Floor of a 78 kg benchtop machine's base; 300 a year. x from the middle, y rearward, z up from the underside.
- Feet: M8 studs at x ±275, y −230 and 250.
- Two columns, 32 × 108, fill the rear corners (x 316 to 348, y 190 to 298). M8 screws from below: x ±332.1, y 197, 231, 289.5. Together they bring 18 N m of nodding. Flanges of the rear cross wall, braced to the front one, take it: each is bolted to its column's inner face by two M8 screws, at y 231, z 30 and 85.
- Cross walls are welded on top at y −178 and 186.
- Outer skins, M4 at z 14: side faces x ±348.1 (y −238, −210, ±155, 0); rear face y 298.1 (x 0, ±200). The front skin's inside is y −298, corner radius 43.
- A 656 × 283 electrics panel passes from below, centre y 6.5. Its cover: M4 at x ±105, ±315, y −152 and 165.
- Air units, M4: (−75, 252), (5, 252), (72, 208), (72, 272), (−104, 220), (−104, 284). Earth, M5: (235, 215).

Almost everything here is a hole or an edge in one plane, so the part is one laser-cut sheet of 3 mm S235 that welds to the cross walls.

The panel needs a 660 × 287 window, 2 mm clear all round. That leaves only 18 mm of floor at each side. Rims 25 mm high, bent up at both sides and the rear, turn these strips into angles, and their outer faces carry the skins' M4 screws.

The columns must stand flat, so the side rims end at y 182 and the rear rim at x ±308. Flat tabs fill the corners under the columns. Column screws and feet pass through 9 mm holes.

The front edge lies at y −296 with 38 mm corners, 2 mm inside the skin. M4 threads are cut straight into the sheet: four turns, enough for covers and valves, which then need no loose nuts.

The model, in build123d:

```python
"""Frame floor."""

import math
from functools import cache
from build123d import *

UP = (0, 0, 1)
RIGHT = (1, 0, 0)
BACK = (0, 1, 0)
SIDES = (-1, 1)


def grid(xs, ys):
    return [(x, y) for x in xs for y in ys]


def pair(half, middle=0):
    return middle - half, middle + half


def row(count, pitch):
    return [(k - (count - 1) / 2) * pitch for k in range(count)]


SKIN = 1.9
FRAME = 3.04
EDGE_BREAK = 0.2
CLEAR = {3: 3.4, 4: 4.5, 5: 5.5, 6: 6.6, 8: 9}
HALF, FRONT, REAR = 350, -300, 300
BOTTOM = 20
INNER = HALF - SKIN
CORNER_R = 45
FEET = grid(pair(275), (-230, 250))
RIM_H, RIM_SCREW_Z = 25, 34  # the frame's upturned rim
SIDE_SCREWS, CONSOLE_SCREWS = (-155, 0, 155), (-238, -210)
REAR_WALL = 186
REAR_SCREW_X = (-200, 0, 200)
DUMP_AT, VALVES_AT, EJECTOR_AT, EARTH_AT = (-104, 252), (-35, 252), (72, 240), (235, 215)
VALVE_SCREWS, AIR_LUGS = grid(pair(40), (0,)), grid((0,), pair(32))
PANEL_X = 328
PANEL_Y = (-135, 148)
HATCH_GAP = 2
BOTTOM_SCREWS = grid(row(4, 210), (-152, 165))
COLUMN_W = 32
COLUMN_Y = 190
COLUMN_X = INNER - COLUMN_W / 2
COLUMN_PORTS = (7, 41, 99.5)
BEAM_HALF = INNER - COLUMN_W


def on_z(z, points):
    return [(x, y, z) for x, y in points]


def on_y(y, points):
    return [(x, y, z) for x, z in points]


def on_x(x, points):
    return [(x, y, z) for y, z in points]


def shifted(points, du=0, dv=0):
    return [(u + du, v + dv) for u, v in points]


def facing(points, out):
    return [Plane(p, z_dir=out).location for p in points]


def drilled(points, out, d, depth):
    """Holes from the points on a face whose normal is out."""
    with Locations(*facing(points, out)):
        Cylinder(d / 2, depth, align=(Align.CENTER, Align.CENTER, Align.MAX), mode=Mode.SUBTRACT)


def plane_across(axis, at):
    return {"x": Plane.YZ.offset(at), "y": Plane.XZ.offset(-at), "z": Plane.XY.offset(at)}[axis]


def along(axis, sketch, span, mode=Mode.ADD):
    extrude(sketch, span[1] - span[0], dir={"x": RIGHT, "y": BACK, "z": UP}[axis], mode=mode)


def prism(axis, corners, span, mode=Mode.ADD):
    """An outline across the axis, extruded over span; a corner's third number is its radius."""
    with BuildSketch(plane_across(axis, span[0])) as outline:
        Polygon(*[c[:2] for c in corners], align=None)
        for r in sorted({c[2] for c in corners if c[2:]}):
            fillet([v for v in outline.vertices() if any(c[2:] == (r,) and math.dist(c[:2], (v.X, v.Y)) < 1e-6 for c in corners)], r)
    along(axis, outline.sketch, span, mode)


def pads(axis, middles, size, radius, span, mode=Mode.ADD, turn=0):
    """Rounded rectangles, or slots where the radius is half the width."""
    with BuildSketch(plane_across(axis, span[0])) as outline:
        with Locations(*middles):
            if 2 * radius < min(size):
                RectangleRounded(*size, radius, rotation=turn)
            else:
                SlotOverall(max(size), min(size), rotation=turn + 90 * (size[1] > size[0]))
    along(axis, outline.sketch, span, mode)


def windows(axis, middles, size, radius, span, turn=0):
    pads(axis, middles, size, radius, span, Mode.SUBTRACT, turn)


def folded(axis, path, t, span, radius=None):
    """Sheet of thickness t to the left of a path, bent at each corner to an inside radius of t."""
    points = [Vector(p) for p in path]
    lefts = [Vector(UP).cross((b - a).normalized()) for a, b in zip(points, points[1:])]
    near, far = [], []
    for p, before, after in zip(points, lefts[:1] + lefts, lefts + lefts[-1:]):
        q, turn, r = p + (before + after) * (t / (1 + before.dot(after))), before.cross(after).Z, radius or t
        near.append((p.X, p.Y) + ((r + t * (turn > 0),) if turn else ()))
        far.append((q.X, q.Y) + ((r + t * (turn < 0),) if turn else ()))
    prism(axis, near + far[::-1], span)


def cut_edges(sheet, t):
    """Where both faces of a sheet meet its outline, slots and windows; screws and bushes cover the round holes."""
    faces = [face for face in sheet.faces() if 2 * face.area > t * sum(edge.length for edge in face.edges())]
    cuts = {edge for face in sheet.faces() if face not in faces for edge in face.edges()}
    return [edge for face in faces for edge in face.edges() if edge in cuts and not edge.is_closed]


def symmetric(half):
    """An outline from its right half."""
    return [*half, *[(-c[0], *c[1:]) for c in half[::-1]]]


COLUMN_FEET = grid(pair(COLUMN_X), [COLUMN_Y + y for y in COLUMN_PORTS])
AIR_SCREWS = shifted(VALVE_SCREWS, *VALVES_AT) + shifted(AIR_LUGS, *EJECTOR_AT) + shifted(AIR_LUGS, *DUMP_AT)


@cache
def make_frame_floor(brushed=True):
    edge, back, t = INNER - 2 * FRAME - 2, REAR - SKIN, (0, FRAME)
    with BuildPart() as floor:
        folded("y", [(-INNER, RIM_H), (-INNER, 0), (INNER, 0), (INNER, RIM_H)], FRAME, (FRONT + CORNER_R + 5, REAR_WALL - 4))
        folded("x", [(0, 0), (back, 0), (back, RIM_H)], FRAME, pair(BEAM_HALF - 8))
        prism("z", symmetric([(edge, FRONT + 4, CORNER_R - 7), (edge, back - 8)]), t)
        for s in SIDES:
            prism("z", [(s * (BEAM_HALF - 4), REAR_WALL), (s * INNER, REAR_WALL), (s * INNER, back, 3), (s * (BEAM_HALF - 4), back)], t)
            drilled(on_x(s * INNER, grid(SIDE_SCREWS + CONSOLE_SCREWS, (RIM_SCREW_Z - BOTTOM,))), (s, 0, 0), 4, FRAME)
        drilled(on_y(back, grid(REAR_SCREW_X, (RIM_SCREW_Z - BOTTOM,))), BACK, 4, FRAME)
        drilled(on_z(FRAME, FEET + COLUMN_FEET), UP, CLEAR[8], FRAME)
        windows("z", [(0, sum(PANEL_Y) / 2)], (2 * (PANEL_X + HATCH_GAP), PANEL_Y[1] - PANEL_Y[0] + 2 * HATCH_GAP), 5, t)  # the electrical panel drops out here
        drilled(on_z(FRAME, BOTTOM_SCREWS + AIR_SCREWS), UP, 4, FRAME)
        drilled(on_z(FRAME, [EARTH_AT]), UP, 5, FRAME)
        if brushed:
            chamfer(cut_edges(floor.part, FRAME), EDGE_BREAK)
    return floor.part


result = make_frame_floor()
```
